A gripper turns up to 350° either way on a robot's last joint, and two cables, 8 and 5 mm thick, must follow. They lie round the joint in a loose flat spiral that winds and unwinds. This part holds the spiral and turns with the gripper.

Datum: the joint's axis and the top of the gripper's plate.
- The arm's flange, 200 across, comes down through the middle onto the plate.
- The spiral lies between radii of 111 and 229, centred 17 above the plate.
- The cables leave outward near x = -222, y = -240.
- Posts 10 thick stand at x = ±265, y = ±130.
- A cover lies 36 above the plate.
- The part is welded to the plate, whose sides lie at x = ±165.
- The cables rub on it at every turn, and must not be cut.
- 100 a year.

The spiral needs a smooth floor and a rim, but also a way out for the cables. I fold a tray from 2 mm 5052-H32, a sheet that bends without cracking and is light. It measures 480 over its four walls, so the inside is 238 from the axis, 9 more than the spiral needs, and the posts clear the outside by 20.

The blank is about 535 square. Its corners are cut away, 68 square (40 of the floor and 28 of the wall), so the walls are only 400 long. That lets them fold without touching, and leaves an open corner by which the cables go out. The walls are 32 high, 4 under the cover. Each fold has an inner radius of 4, so no cable lies in a sharp corner. A 204 hole passes the flange with 2 to spare all round. The floor is welded from below to the plate's sides, so no bead stands among the cables or under the flange.

Sheared edges are square and would cut the cables, also at the hole and at the corner where the cables go out. So every cut edge has a radius of 0.5, brushed on the flat blank before it is folded. The sheet's corners are first rounded to 5, as a square one would still leave a point.

If nothing held the cables where they leave, each turn would drag them through the corner and tug at their far ends. So the wall at x = -240 has two holes of 5, at y = -185, 12 and 26 above the plate. A cable tie 3.6 wide goes through both and binds the cables to the wall. The holes are 14 apart, which suits the two cables one above the other, 13 high.

The part in build123d (millimetres):

```python
"""Coil tray."""

import math
from build123d import *

TOOL_D = 200
HOUSING_T = 2
HOUSING_BEND = 4
COIL_TRAY_HALF = 240
COIL_TRAY_H = 32
COIL_TRAY_CORNER = 5
COIL_TRAY_EDGE = 0.5  # the cables rub on it
TIE_HOLE = 5
TIE_HOLES_AT = [(-185, 12), (-185, 26)]  # (y, z) in the wall at -x
UPRIGHT = (Align.CENTER, Align.CENTER, Align.MIN)
CUT = Mode.SUBTRACT


def boss(d, z0, z1, at=((0, 0),), plane=Plane.XY, mode=Mode.ADD):
    with Locations(*[plane.location * Pos(x, y, min(z0, z1)) for x, y in at]):
        Cylinder(d / 2, abs(z1 - z0), align=UPRIGHT, mode=mode)


def bore(d, z0, z1, at=((0, 0),), plane=Plane.XY):
    boss(d, z0, z1, at, plane, CUT)


def outline(points, plane=Plane.XY):
    """A closed sketch through (x, y) or (x, y, corner radius)."""
    edges, ends = [], []
    for before, here, after in zip(points[-1:] + points[:-1], points, points[1:] + points[:1]):
        p, r = Vector(*here[:2]), here[2] if len(here) > 2 else 0
        a, b = (Vector(*before[:2]) - p).normalized(), (Vector(*after[:2]) - p).normalized()
        half = math.radians(a.get_angle(b)) / 2
        back = r / math.tan(half) if r else 0
        ends.append((p + a * back, p + b * back))
        if r:
            edges.append(Edge.make_three_point_arc(ends[-1][0], p + (a + b).normalized() * (r / math.sin(half) - r), ends[-1][1]))
    edges += [Edge.make_line(p[1], q[0]) for p, q in zip(ends, ends[1:] + ends[:1]) if (p[1] - q[0]).length > 1e-6]
    face = Face(Wire.combine(edges)[0])
    return plane * (face if face.normal_at().Z > 0 else -face)


def strip(points, t, r, plane=Plane.XY):
    """The section of a bent sheet: one face runs through the points, the metal lies to its left; r is the inner radius, unless a point gives its own."""
    ways = [(Vector(*b[:2]) - Vector(*a[:2])).normalized() for a, b in zip(points, points[1:])]
    near, far = [], []
    for (x, y, *own), a, b in zip(points, ways[:1] + ways, ways + ways[-1:]):
        turn, left, inner = a.cross(b).Z, Vector(-a.Y - b.Y, a.X + b.X) / (1 + a.dot(b)), own[0] if own else r
        radii = (0, 0) if abs(turn) < 1e-9 else (inner + t, inner) if turn > 0 else (inner, inner + t)
        near.append((x, y, radii[0]))
        far.append((x + left.X * t, y + left.Y * t, radii[1]))
    return outline(near + far[::-1], plane)


half, side = COIL_TRAY_HALF, COIL_TRAY_HALF - 40
with BuildPart() as tray:
    for plane in (Plane.XZ, Plane.YZ):
        extrude(strip([(-half, COIL_TRAY_H), (-half, 0), (half, 0), (half, COIL_TRAY_H)], HOUSING_T, HOUSING_BEND, plane), side, both=True)
    # The edges across the sheet are its corners, as long as it has no holes.
    fillet([edge for edge in tray.edges() if abs(edge.length - HOUSING_T) < 0.01], COIL_TRAY_CORNER)
    bore(TOOL_D + 4, 0, HOUSING_T)
    bore(TIE_HOLE, -half, HOUSING_T - half, TIE_HOLES_AT, Plane.YZ)
    # Every cut edge is rounded: all but the lines across the sheet and those along the folds.
    fillet([edge for edge in tray.edges() if abs(edge.length - HOUSING_T) > 0.01 and abs(edge.length - 2 * side) > 0.01], COIL_TRAY_EDGE)

result = tray.part
```
